- Carries the last pinion of a conveyor drum's gearbox and the wheel that drives it.
- Datum: pinion-end face, z = 0.
- Internal ring gear: 65 straight teeth, module 1.5, 20°, shift +0.6, z = -1 to 23. Its axis is 36.75 mm away.
- Needle bearing 22 x 35 x 20 without inner ring, z = 26 to 46.
- Driving wheel: hub bore 20 mm, z = 49 to 69, keyway 6 mm wide and 2.8 mm deep. Pitch diameter 51.8 mm, helix 15°.
- Ball bearing 6300 (10 x 35 x 11), z = 97 to 108; it alone locates the shaft.
- The gearbox's first wheel turns close beside the shaft: 52.2 mm over its teeth, z = 73 to 85, axis 34.9 mm away. The shaft must stay within 8.8 mm of its own axis there.
- Load: 104 Nm at the ring gear, so 25.6 Nm here, in both directions. The wheel adds about 265 N of thrust either way.
- Runs in oil at about 270 rpm.
- Needed: 3,000 a year.

Ring and centre distance leave 16 teeth for the pinion. With +0.6 shift its root is 22.05 mm. A separate pinion on a 22 mm seat would have no wall left, so the teeth are hobbed on the shaft. The root just clears the 21.99 mm needle track, so the hob runs out over it.

20MnCr5 is case-hardened, because teeth and needle track both need a hard skin. The needles run directly on the ground shaft.

The pinion overhangs. Its 2,270 N acts 24.5 mm from the needle bearing's middle: 56 Nm, or 53 MPa in the 22 mm section. At the wheel 45 Nm of it remain: 61 MPa in the 19.6 mm relief and nearly 70 MPa at the keyway, before the wheel's own force.

The diameters fall toward the far end, so wheel and ball bearing go on from there. The wheel presses onto 20.02 mm against a shoulder, with a 6 x 6 x 16 key and a circlip. The ball bearing sits between the 16.5 mm shoulder and a second circlip, which take the thrust both ways.

The model, in CadQuery:

```python
"""Output shaft, built with z = 0 at its pinion end.

The places below count from the drum's end face, 44 mm before that.
"""

from math import acos, cos, degrees, pi, radians, sin, tan
import cadquery as cq

EDGE = 0.3  # broken edges
CHAMFER = 0.5
PRESSURE_ANGLE = 20
BACKLASH = 0.06


def polar(radius, angle):
    return radius * cos(radians(angle)), radius * sin(radians(angle))


OUTPUT_BEARING_BORE, OUTPUT_BEARING_W = 10, 11
NEEDLE_BEARING_BORE = 22
KEY_W, KEY_H, KEY_L, KEY_IN_SHAFT = 6, 6, 16, 3.5
OUTPUT_CLIP_D, OUTPUT_CLIP_SLOT = 19, 1.3  # DIN 471
JOURNAL_CLIP_D, JOURNAL_CLIP_SLOT = 9.6, 1.1
BEARING_FIT = 0.01
STEEL_FIT = 0.02
RELIEF_W, RELIEF = 2, 0.4  # grinding reliefs: width, and how much under the seat
MODULE, TEETH, SHIFT = 1.5, 16, 0.6
PITCH_D = MODULE * TEETH
TIP_D = PITCH_D + 2 * MODULE * (1 + SHIFT)
ROOT_D = TIP_D - 4.5 * MODULE
RING_W, RING_AT = 24, 43
WHEEL_W = 20
MIDDLE_HUB_BORE = 20
MIDDLE_WHEEL_AT = 103  # the middle of its face
WHEELS_FROM, WHEELS_MEET = MIDDLE_WHEEL_AT - WHEEL_W / 2, MIDDLE_WHEEL_AT + WHEEL_W / 2
REAR_BEARING_END = 152
OUTPUT_BEARING_AT = REAR_BEARING_END - OUTPUT_BEARING_W
MIDDLE_SEAT = MIDDLE_HUB_BORE + STEEL_FIT
OUTPUT_SEAT = OUTPUT_BEARING_BORE + BEARING_FIT
OUTPUT_RACE = NEEDLE_BEARING_BORE - BEARING_FIT
OUTPUT_SHOULDER_D = 16.5
CLIP_LAND = 3
SHAFT_AT = RING_AT + 1
PINION_END = SHAFT_AT + RING_W
SHAFT_END = REAR_BEARING_END + CLIP_LAND

# (diameter, where it starts, where it ends, chamfer)
SEATS = [
    (OUTPUT_RACE, PINION_END, WHEELS_FROM, EDGE),
    (MIDDLE_SEAT, WHEELS_FROM, WHEELS_MEET + CLIP_LAND, EDGE),
    (OUTPUT_SHOULDER_D, WHEELS_MEET + CLIP_LAND, OUTPUT_BEARING_AT, EDGE),
    (OUTPUT_SEAT, OUTPUT_BEARING_AT, SHAFT_END, CHAMFER),
]

# (diameter, where it starts, width)
GROOVES = [
    (NEEDLE_BEARING_BORE - RELIEF, PINION_END, RELIEF_W),
    (MIDDLE_HUB_BORE - RELIEF, WHEELS_FROM, RELIEF_W),
    (OUTPUT_CLIP_D, WHEELS_MEET, OUTPUT_CLIP_SLOT),
    (OUTPUT_BEARING_BORE - RELIEF, OUTPUT_BEARING_AT, RELIEF_W),
    (JOURNAL_CLIP_D, REAR_BEARING_END, JOURNAL_CLIP_SLOT),
]


def toothed():
    """The outline of involute teeth, one of them on +x."""
    pressure = radians(PRESSURE_ANGLE)
    base_r, root_r, tip_r = PITCH_D / 2 * cos(pressure), ROOT_D / 2, TIP_D / 2
    at_base = (pi / 2 + 2 * SHIFT * tan(pressure)) / TEETH - BACKLASH / PITCH_D + tan(pressure) - pressure
    radii = [base_r + (tip_r - base_r) * k / 4 for k in range(5)]
    flank = [(r, degrees(at_base - tan(acos(base_r / r)) + acos(base_r / r))) for r in radii]
    pitch, foot = 360 / TEETH, flank[0][1]
    outline = cq.Workplane("XY").moveTo(*polar(root_r, -foot))
    for middle in (k * pitch for k in range(TEETH)):
        rising = [polar(r, middle - half) for r, half in flank]
        falling = [polar(r, middle + half) for r, half in reversed(flank)]
        outline = (
            outline.lineTo(*rising[0])
            .spline(rising[1:], includeCurrent=True)
            .threePointArc(polar(tip_r, middle), falling[0])
            .spline(falling[1:], includeCurrent=True)
            .lineTo(*polar(root_r, middle + foot))
            .threePointArc(polar(root_r, middle + pitch / 2), polar(root_r, middle + pitch - foot))
        )
    return outline.close()


shaft = toothed().extrude(RING_W)

for d, start, end, chamfer in SEATS:
    seat = (
        cq.Workplane("XY", origin=(0, 0, start - SHAFT_AT))
        .circle(d / 2)
        .extrude(end - start)
        .faces(">Z")
        .edges()
        .chamfer(chamfer)
    )
    shaft = shaft.union(seat)

for d, at, width in GROOVES:
    shaft = shaft.cut(cq.Workplane("XY", origin=(0, 0, at - SHAFT_AT)).circle(d).circle(d / 2).extrude(width))

key_floor = cq.Plane(
    origin=(MIDDLE_HUB_BORE / 2 - KEY_IN_SHAFT, 0, MIDDLE_WHEEL_AT - SHAFT_AT), xDir=(0, 0, 1), normal=(1, 0, 0)
)
shaft = shaft.cut(cq.Workplane(key_floor).slot2D(KEY_L, KEY_W).extrude(KEY_H))

result = shaft
```
